An 8 kg drone lands on its two fins and one nose leg, which must take 150 N upward together with 45 N sideways and spring back; 24 are made a year, for use on grass and wet tracks. Taking the flat plywood underside of the floor as datum, with x from the centre line and y aft from the foot, the leg carries a foot sleeve of 6.1 mm bore that lies along x from -5 to 19 mm, 129.7 mm below the floor, and touches the ground through a 9 mm flange centred at x = 17. A clamp 60 mm wide and 34 mm long, centred at y = 27, presses the leg's upper end to the floor, with screws at x = ±25 and y = 15 and 39 that must be kept clear.

One bent wire can be axle, leg and anchorage at once. At 6 mm it fits the sleeve. The upward load acts 31 mm from the upright and the sideways load 131 mm below the upper end: (150 x 31 + 45 x 131)/21.2 = about 500 MPa. Mild steel would stay bent, so it is spring steel, bent soft, then hardened, tempered and blackened.

The upper end is a flat U under the floor, 38 mm long and 32 mm across. It runs aft from the upright, crosses over and comes forward to end at x = 18, right above the ground contact at x = 17. An upward load therefore presses the U flat on the plywood instead of prying it off, and the U cannot turn in its clamp. It passes between the four screws.

All bends have a 9 mm centre-line radius, one and a half times the wire. The axle is 33 mm long, which leaves exactly the 24 mm of straight wire that the sleeve covers.

The part in FreeCAD (millimetres):

```python
"""Nose leg. Spring steel: it bears two thirds of the weight, and takes up the landing.

Drawn in the airframe's axes: the floor's underside lies at z = -66, and the foot at y = -230.
"""

import FreeCAD as App
import Part
from FreeCAD import Vector
from math import cos, radians, sin, sqrt, tan


def sind(angle):
    return sin(radians(angle))


def cosd(angle):
    return cos(radians(angle))


def tand(angle):
    return tan(radians(angle))


SKIN = 1  # sheeting
FIN_Y = 826
CANT, FIN_RAKE = 18, 2.5
CORE = 6
TAIL_T = CORE + 2 * SKIN
EDGE = 6  # depth of the rounded leading edges
FIN_CHORD = 110
FIN_FOOT = -174
FLOOR_Z = -66
LEG_D, LEG_R, LEG_AT, AXLE = 6, 9, (-14, -230), 33
LEG_BACK, LEG_ACROSS = 38, 32  # the leg's tail is a U that ends above the foot
FOOT_D = 9
PITCH = 2  # nose up, on the nose leg and both fin feet
FOOT_Y = FIN_Y - FIN_CHORD + EDGE - FIN_FOOT * tand(FIN_RAKE)
AXIS_Z = FOOT_Y * sind(PITCH) - (FIN_FOOT * cosd(CANT) - TAIL_T / 2 * sind(CANT)) * cosd(PITCH)
AXLE_Z = (FOOT_D / 2 - AXIS_Z + LEG_AT[1] * sind(PITCH)) / cosd(PITCH)


def leg_path():
    """From the axle's end to the tail that lies under the floor."""
    x, y = LEG_AT
    top = FLOOR_Z - LEG_D / 2
    return [
        Vector(x + AXLE, y, AXLE_Z),
        Vector(x, y, AXLE_Z),
        Vector(x, y, top),
        Vector(x, y + LEG_BACK, top),
        Vector(x + LEG_ACROSS, y + LEG_BACK, top),
        Vector(x + LEG_ACROSS, y, top),
    ]


def rounded_wire(points, radius):
    """A polyline whose corners, all square, are rounded."""
    edges = []
    start = points[0]
    for before, corner, after in zip(points, points[1:], points[2:]):
        back = (before - corner).normalize() * radius
        ahead = (after - corner).normalize() * radius
        middle = corner + (back + ahead) * (1 - 1 / sqrt(2))
        edges.append(Part.LineSegment(start, corner + back).toShape())
        edges.append(Part.Arc(corner + back, middle, corner + ahead).toShape())
        start = corner + ahead
    edges.append(Part.LineSegment(start, points[-1]).toShape())
    return Part.Wire(edges)


path = rounded_wire(leg_path(), LEG_R)
profile = Part.Wire(Part.makeCircle(LEG_D / 2, leg_path()[0], Vector(1, 0, 0)))
leg = path.makePipeShell([profile], True, False)

result = leg
Part.show(result)
```
